- Pushes and pulls a slide's front plate; it travels 102 mm through a bush and a wiper.
- Datum: its front end.
- Front: takes a threaded steel plug, M14 x 1, 10 mm long, whose head seats on the end face.
- Rear: a carrier whose front face lies at 117.5 mm. Its socket has a 17 H7 bore 10.5 mm deep, then M16 x 1, and is 19 mm deep in all.
- Bush bore 17.15 mm; wiper lip 16.4 mm. Both are slid on over the front end.
- Inside, a 10 mm screw turns, with a 12.15 mm plastic ring at its tip.
- 150 N either way, 0.27 N m, 1 m/s.
- Indoors, 0 to 60 °C; the outside is exposed when the slide is out.
- 3,000 a year.

The part is a long hollow cylinder, so it starts as precision tube with a 12.5 mm bore. The plastic ring runs free in that bore, which needs no machining. 304 stands bare in the open, without a plating that the wiper would wear.

The outside is ground to 16.98 mm h6 for bush, wiper and the carrier's bore alike. At the rear it steps down to M16 x 1, with 9 mm of thread. The weakest section is the root of that thread over the bore: about 49 mm², or 3 MPa at 150 N.

The front is tapped M14 x 1 to 12 mm, deeper than the plug. Its end face is held square within 0.01 mm, because the plug's head seats on it. A slim lead-in, 0.8 mm long, brings the edge down to about 16.4 mm, so it opens the wiper's lip without cutting it.

Length is 136.5 mm: 117.5 to the carrier and 19 inside it.

The model, in build123d:

```python
"""Rod. Origin: the front end."""

import math
from build123d import *

FINE_PITCH = 1
DRILL_POINT = 140
LEAD_IN = 0.3
RAMP = 0.8  # length of the lead-ins of rod, bush and wiper
THREAD_CHAMFER = 0.7
PILOT_PLAY = 0.02
ROD_D, ROD_BORE, ROD_L = 17, 12.5, 136.5  # ground to PILOT_PLAY under its size, which centres it in the carrier
ROD_END_M = 16
ROD_END_L = 10.5
PLUG_M = 14
PLUG_THREAD_L = 10


def outline(corners, plane=Plane.XY):
    """A face through (x, y) or (x, y, radius) corners."""
    with BuildSketch(plane, mode=Mode.PRIVATE) as sketch:
        with BuildLine():
            Polyline([tuple(c[:2]) for c in corners], close=True)
        make_face()
        for c in corners:
            if len(c) > 2:
                fillet(sketch.vertices().sort_by_distance((c[0], c[1], 0))[0], c[2])
    return sketch.sketch


def half_section(profile):
    """The (radius, z) section of a round piece, to revolve about Z."""
    return outline(profile, Plane.XZ)


def point_length(d):
    return d / 2 / math.tan(math.radians(DRILL_POINT / 2))


def hole(*steps, point=False, lead_in=LEAD_IN):
    """A stepped hole from z = 0 downward: (diameter, depth) from the mouth on."""
    r = steps[0][0] / 2
    profile, top = [(0, 0), (r + lead_in, 0)], lead_in
    for d, depth in steps:
        profile += [(d / 2, -top), (d / 2, -depth)]
        top = depth
    profile.append((0, -top - point * point_length(steps[-1][0])))
    with BuildPart(mode=Mode.PRIVATE) as cutter:
        revolve(half_section(list(dict.fromkeys(profile))), Axis.Z)
    return cutter.part


def facing(direction, points):
    """Places for holes whose mouths look along direction."""
    return [Location(Plane(origin=p, z_dir=direction)) for p in points]


ROD_TAP_L = PLUG_THREAD_L + 2
ROD_CORE_L = ROD_TAP_L + 2

r, end, shoulder = (ROD_D - PILOT_PLAY) / 2, ROD_END_M / 2, ROD_L - ROD_END_L
with BuildPart() as rod:
    revolve(half_section([
        (0, 0), (r - LEAD_IN, 0), (r, RAMP), (r, shoulder - (r - end)), (end, shoulder), (end, ROD_L - THREAD_CHAMFER), (end - THREAD_CHAMFER, ROD_L), (0, ROD_L)]), Axis.Z)
    with Locations(facing((0, 0, -1), [(0, 0, 0)])):
        add(hole((PLUG_M, ROD_TAP_L), (PLUG_M - FINE_PITCH, ROD_CORE_L), (ROD_BORE, ROD_L), lead_in=0.1), mode=Mode.SUBTRACT)
    with Locations((0, 0, ROD_L)):
        add(hole((ROD_BORE, 1)), mode=Mode.SUBTRACT)

result = rod.part
```
